- Closes the opening under a robot's circuit boards; a technician removes it with a hex key.
- Datum: middle of the opening, on the underside of an 8 mm steel plate.
- Opening: 80 (x) × 258 (y). Over its middle 70 mm it runs into the castor's own opening, which stays open.
- Four M4 threads in the plate at x = ±30, y = ±136.
- A castor swivels about x = 92, y = 0 and sweeps a radius of 49 mm, also at this level.
- The floor is 14 mm below the plate; nothing may hang down and catch on it.
- Dust and the odd scrape from below; no other load.
- 500 needed yearly.

Ground clearance rules this cover, so it is a flat sheet with its screws sunk flush. An M4 countersink is 2.25 mm deep. It would break through 2 mm sheet, so the hatch is 3 mm, and 11 mm remains to the floor.

It measures 92 × 286. That laps the opening by 6 mm on the long sides and by 14 mm at the ends, where the screws need the width. On the castor's side a 54 mm radius is cut away about the swivel, a scallop about 8 mm deep that leaves 5 mm to the sweeping wheel. There a sliver of the opening, 2 mm wide at most, stays uncovered. The corners are rounded to 5 mm.

DC01 steel is cheap and stands scraping. Laser cutting makes outline and holes in one pass; countersinking and zinc plating follow.

The model, in build123d:

```python
"""Board hatch. About the opening's middle; z = 0 is the hatch's own underside, 3 below the plate's."""

from build123d import *

CASTOR_MID = -4  # the middle between the robot's two castors, from the wheels' axle; the hatch lies beside the rear one
CASTOR_X = 174
CASTOR_ROOM = 54
BOARD_X = 78
BAY_HATCH = (92, 286, 3)
BAY_HOLES = (60, 272)
PITCH = {2: 0.4, 3: 0.5, 4: 0.7, 5: 0.8, 6: 1, 8: 1.25}
CLEAR = {3: 3.4, 4: 4.5, 5: 5.5, 6: 6.6, 8: 9}


def grid_of(a, b, at=(0, 0)):
    return [(at[0] + u * a / 2, at[1] + v * b / 2) for u in (-1, 1) for v in (-1, 1)]


def hole_at(at, way, d, depth, sink=0.0, point=True):
    """A drilled or tapped hole from a point along a direction, with its countersink and the drill's point."""
    mouth = [(sink / 2, 0), (d / 2, (sink - d) / 2)] if sink else [(d / 2, 0)]
    tap_drill = d - PITCH.get(d, 0) if point == "tapped" else d
    end = [(d / 2, depth), (0, depth)]
    if point == "tapped":
        end = [(d / 2, depth), (tap_drill / 2, depth), (tap_drill / 2, depth + 3 * PITCH[d]), (0, depth + 3 * PITCH[d] + 0.3 * tap_drill)]
    elif point:
        end = [(d / 2, depth), (0, depth + 0.3 * d)]
    return Plane(origin=at, z_dir=way).location * Solid.revolve(Face(Wire.make_polygon([(r, 0, z) for r, z in [(0, 0), *mouth, *end]])), 360, Axis.Z)


def holes(points, z, way, d, depth, sink=0.0, point=False):
    """Like holes at (x, y) points, entering at height z, upward (1) or downward (-1)."""
    return [hole_at((x, y, z), (0, 0, way), d, depth, sink, point) for x, y in points]


def sunk(m):
    """Countersink for an ISO 10642 head."""
    return round(2.24 * m + 0.06, 1)


CASTOR_AT = [CASTOR_MID + side * CASTOR_X for side in (-1, 1)]

with BuildPart() as hatch:
    with BuildSketch():
        RectangleRounded(*BAY_HATCH[:2], 5)
        with Locations((CASTOR_AT[1] - BOARD_X, 0)):
            Circle(CASTOR_ROOM, mode=Mode.SUBTRACT)
    extrude(amount=BAY_HATCH[2])
    add(holes(grid_of(*BAY_HOLES), 0, 1, CLEAR[4], BAY_HATCH[2], sunk(4)), mode=Mode.SUBTRACT)

result = hatch.part
```
